- Carries equipment low down between the frame rail and the sill of a farm machine, once on each side. 600 a year.
- Datum: the rail's outer face, the level on which the equipment stands, and mid-length.
- The rail's underside is 108 mm above that level, its top 188 mm.
- The sill's inner face is 218 mm out from the rail, with its top at equipment level.
- Posts leave 975 mm free lengthwise.
- Left side, M6 bolts: pumps at 332.5 mm behind and 282.5 mm ahead, each at 48 and 172 mm out; a measuring column 122.5 mm behind, at 73 and 197 mm out. A 22 mm hose coupling sits 42.5 mm ahead, 175 mm out.
- Right side: a cabinet of about 20 kg on two M6 bolts, 332.5 mm ahead, at 48 and 172 mm out.
- Pumps weigh up to 10 kg each. Dressing may drip.

Turned end for end, the left side's rear pump holes fall exactly on the right side's cabinet bolts. One part with one hole pattern therefore serves both sides, and the holes that the right side doesn't use do no harm.

The rail ends 108 mm above the equipment, so the tray needs an upright flange. One fold in 3 mm S235 gives it. The flange stands 144 mm above the tray's upper face and laps the rail by 36 mm for welding. The floor runs out to the sill's inner face and is welded there, so it is held along both long edges over a span of only 218 mm.

It is 965 mm long, which leaves 5 mm to the post at each end. The laser cuts 7 mm holes for the M6 bolts and 22.5 mm for the coupling.

The model, in FreeCAD:

```python
"""Tray. Between sill and rail; the right one carries the cabinet, the left one the pumps.

Drawn as the left one: X runs forward from mid-length, Y out from the machine's middle and Z up from the ground.
The rail's outer face is at Y = 360, and the equipment stands at Z = 292.
"""

import math
import FreeCAD as App
import Part
from FreeCAD import Vector

RAIL_Y = 340
RAIL_Z1 = 480
POST_X = (330, 1345)
POST_Y = 598
POST_Z0 = 292
TANK_DRAIN_AT = (880, 535)
PUMPS_X = (505, 1120)
PUMP_Y = 470
PUMP_FEET = [(0, -62), (0, 62)]
PORT_Y = 25
GAUGE_X = 715

GAUGE = Vector(GAUGE_X, PUMP_Y + PORT_Y, POST_Z0)


def drilled(d, depth, *places):
    """Holes that go in at those places, against Z."""
    return [Part.makeCylinder(d / 2, depth + 1, at - Vector(0, 0, depth)) for at in places]


middle, half, inner = sum(POST_X) / 2, (POST_X[1] - POST_X[0]) / 2 - 25, RAIL_Y + 20
thickness = 3
bottom, top, outer = POST_Z0 - thickness, RAIL_Z1 - 44, POST_Y - 19.8
r_in, r_out = thickness, 2 * thickness  # the bend's radii
bend_y, bend_z = inner + r_out, bottom + r_out
diagonal = math.sqrt(0.5)


def point(y, z):
    return Vector(-half, y, z)


def bend(r):
    """The bend's arc of that radius, from the upright to the floor."""
    return Part.Arc(point(bend_y - r, bend_z),
                    point(bend_y - r * diagonal, bend_z - r * diagonal),
                    point(bend_y, bend_z - r)).toShape()


section = Part.Wire([
    Part.makeLine(point(inner, top), point(inner, bend_z)),
    bend(r_out),
    Part.makeLine(point(bend_y, bottom), point(outer, bottom)),
    Part.makeLine(point(outer, bottom), point(outer, POST_Z0)),
    Part.makeLine(point(outer, POST_Z0), point(bend_y, POST_Z0)),
    bend(r_in),
    Part.makeLine(point(inner + thickness, bend_z), point(inner + thickness, top)),
    Part.makeLine(point(inner + thickness, top), point(inner, top)),
])
tray = Part.Face(section).extrude(Vector(2 * half, 0, 0))

holes = drilled(7, 5, *[Vector(x - middle + dx, PUMP_Y + dy, POST_Z0) for x in PUMPS_X for dx, dy in PUMP_FEET])
holes += drilled(7, 5, *[GAUGE + Vector(dx - middle, dy, 0) for dx, dy in PUMP_FEET])
holes += drilled(22.5, 5, Vector(TANK_DRAIN_AT[0] - middle, TANK_DRAIN_AT[1], POST_Z0))
tray = tray.cut(holes)

result = tray
Part.show(result)
```
